Motor leads of a brick-built toy end in a plug that presses onto the battery's lid. Design its body; 40,000 a year.

Datum: the middle of its 16 x 16 mm place on the lid, x toward the lead.
- Two lid studs, 4.8 mm across and 1.7 mm high, at x = -4, y = ±4 mm.
- Four fixed blades at y = ±1.4 and ±4.2 mm, with their contact face at x = 2.2 mm, in a ridge from x = 0.8 to 2.3. A low wall, 12.8 mm long in y, stands from x = 5.2 to 6.4, with two prongs on to 8.4 mm within y = ±3.8. Ridge, wall and prongs are 1.7 mm high; the prongs must block a plug turned round.
- Four spring contacts of 0.2 mm strip, 1.6 mm wide, go in from below and must not rock.
- Four cores, 1.2 mm thick, leave 4.4 mm above the lid. A pull on them must not reach the contacts.
- A second plug must fit on top, 6.4 mm up.
- Another plug sits alongside, 16 mm away in y.

The body is a hollow ABS block, 15.8 mm square and 6.4 mm high, moulded in a two-part tool that opens at its underside. ABS grips studs and insulates. Under the hood only the lower tool half can form the comb's outer face, so there it leans 0.5° outward going up. If it leaned inward like the other outer walls, it would undercut that half by 0.03 mm.

A rib inside stands behind the lid's two studs, so they are held between rib and wall with 0.015 mm of press on each side at the underside, which the draft raises to 0.027 mm near the studs' tops. Under the lead the wall has a notch 10.2 mm wide. Only there can the prongs pass, so the plug fits one way round.

Each contact is pressed into a groove 0.04 mm narrower than its strip. The groove's land is just 0.2 mm wide, the strip's own thickness, which keeps the contact from rocking.

The cores leave through a comb of four slots. These taper from about 1.13 mm at their mouths to 1.05 mm at the cores' height, so they pinch each core and take the pull. A hood 8 mm wide runs out above the comb. It covers the inner two cores and a third of the outer two where they leave, and blocks a turned plug on top as the lid's prongs do below.

On top, two studs and a frame 1.7 mm high repeat the lid's pattern for the next plug.

CAD program (build123d, mm):

```python
"""Plug. Its lead leaves toward +x. Studs, frame and blades on top repeat the port, so that plugs stack."""

from build123d import *

PITCH = 8
PLAY = 0.2  # every element is this much under the grid
PLATE_H = 3.2
STUD_D = 4.8
STUD_H = 1.7
CLUTCH = 0.015  # at the underside, wall and rib press this far into a stud, about 3 N a stud; brick tools hold 0.005
ROOF = 1.2
DRAFT = 0.5
LEAD_IN = 0.3
GRIP = 0.04  # a contact's strip is this much wider than the groove it is pressed into
CORE_D = 1.2  # one of the ribbon's four cores
END_PLAY = 0.1
PORT_X = 18
CONTACT_PITCH = 2.8
BLADE_W, BLADE_T = 1.6, 0.4
BLADE_FACE = PORT_X + BLADE_T / 2 - 2 * PITCH  # from the middle of a plug toward its lead, as is RIDGE_X
RIDGE_W = 1.5
RIDGE_X = BLADE_FACE + END_PLAY - RIDGE_W / 2
PORT_REACH = (PITCH + STUD_D) / 2  # the key's back and ends grip a plug as two studs would
PORT_KEY_W = 1.2
PLUG_H = 2 * PLATE_H
CORE_Z = 4.4  # the cores leave the plug at this height
HOOD_L, HOOD_W = 5.5, 8
COMB_DRAFT = 1  # the comb's slots close on the cores by an eighth
NOTCH_W = 10.2  # under the lead, for a port's prongs or the hood of another plug
STRIP_T = 0.2
UP = (Align.CENTER, Align.CENTER, Align.MIN)


def grid(nx, ny=1):
    """Points on the pitch, centred on the origin."""
    return [((i - (nx - 1) / 2) * PITCH, (j - (ny - 1) / 2) * PITCH) for i in range(nx) for j in range(ny)]


def span(modules):
    return modules * PITCH - PLAY


def stud(bore=0):
    with BuildPart() as part:
        Cylinder(STUD_D / 2, STUD_H, align=UP)
        chamfer(part.edges().sort_by(Axis.Z)[-1], LEAD_IN)
        if bore:
            Cylinder(bore / 2, STUD_H, align=UP, mode=Mode.SUBTRACT)
    return part.part


CONTACT_ROW = [(k - 1.5) * CONTACT_PITCH for k in range(4)]  # in a plug: ground, two motor leads, 9 V
HOOD_Z = CORE_Z + CORE_D / 2 + PLAY


def comb_slots():
    """The cores leave the plug through a comb that grips them and takes a pull off the contacts; under it the wall is notched."""
    with BuildPart() as tool:
        with BuildSketch(), Locations((PITCH, 0)):
            Rectangle(PITCH / 2, NOTCH_W)
        extrude(amount=STUD_H + PLAY, taper=COMB_DRAFT)
        with BuildSketch(), Locations(*[(PITCH, y) for y in CONTACT_ROW]):
            Rectangle(PITCH / 2, CORE_D)
        extrude(amount=HOOD_Z, taper=COMB_DRAFT)
        with BuildSketch(), Locations((PITCH - PLAY, 0)):  # under the hood the comb's outer face leans out going up, to free the lower tool half
            Rectangle(PITCH / 2, HOOD_W, align=(Align.MIN, Align.CENTER))
        extrude(amount=HOOD_Z, taper=DRAFT)
    return tool.part


def contact_groove():
    """The side view of a contact's groove in the plug: a lead-in, a land as narrow as the strip, which keeps that from rocking, and above it room for the next plug's leg."""
    back, mouth, top, wide = BLADE_FACE - STRIP_T, PLUG_H - ROOF, PLUG_H + STUD_H, BLADE_FACE + END_PLAY
    with BuildSketch(Plane.XZ) as groove:
        Polygon((back, mouth), (wide, mouth), (BLADE_FACE, mouth + LEAD_IN), (BLADE_FACE, PLUG_H), (wide, PLUG_H), (wide, top), (back, top), align=None)
    return groove.sketch


reach, ridge = PORT_REACH - CLUTCH, RIDGE_X - RIDGE_W / 2
with BuildPart() as part:
    with BuildSketch():
        Rectangle(span(2), span(2))
    extrude(amount=PLUG_H, taper=DRAFT)
    with BuildSketch():  # a rib behind the lid's studs grips them
        Rectangle(2 * reach, 2 * reach)
        with Locations(((STUD_D - PITCH) / 2 - CLUTCH, 0)):
            Rectangle(ROOF, span(2), align=(Align.MIN, Align.CENTER), mode=Mode.SUBTRACT)
    extrude(amount=PLUG_H - ROOF, taper=DRAFT, mode=Mode.SUBTRACT)
    chamfer([edge for mouth in part.faces().sort_by(Axis.Z)[0].inner_wires() for edge in mouth.edges()], LEAD_IN)
    with BuildSketch(Plane.XY.offset(PLUG_H)):  # the frame round the contacts
        with Locations(((ridge + PORT_REACH) / 2, 0)):
            RectangleRounded(PORT_REACH - ridge, 2 * PORT_REACH, 1.2)
        with Locations((ridge + RIDGE_W, 0)):
            RectangleRounded(PORT_REACH - PORT_KEY_W - ridge - RIDGE_W, 2 * (PORT_REACH - 1), LEAD_IN, align=(Align.MIN, Align.CENTER), mode=Mode.SUBTRACT)
    extrude(amount=STUD_H)
    chamfer(part.faces().sort_by(Axis.Z)[-1].outer_wire().edges(), LEAD_IN)
    with BuildSketch(Plane.XY.offset(HOOD_Z)), Locations((PORT_REACH - 2 * LEAD_IN, 0)):
        Rectangle(HOOD_L + 2 * LEAD_IN, HOOD_W, align=(Align.MIN, Align.CENTER))
    extrude(amount=PLUG_H + STUD_H - HOOD_Z, taper=DRAFT)
    add(comb_slots(), mode=Mode.SUBTRACT)
    with Locations(*[(-PITCH / 2, y, PLUG_H) for y, _ in grid(2)]):
        add(stud())
    with BuildSketch(Plane.XY.offset(PLUG_H - ROOF)), Locations(*[(BLADE_FACE - STRIP_T, y) for y in CONTACT_ROW]):  # each blade's edges are pressed into the grooves of a window
        Rectangle(ROOF, 1, align=(Align.MIN, Align.CENTER))
    extrude(amount=ROOF + STUD_H, mode=Mode.SUBTRACT)
    for y in CONTACT_ROW:
        extrude(Pos(0, y) * contact_groove(), amount=(BLADE_W - GRIP) / 2, both=True, mode=Mode.SUBTRACT)

result = part.part
```
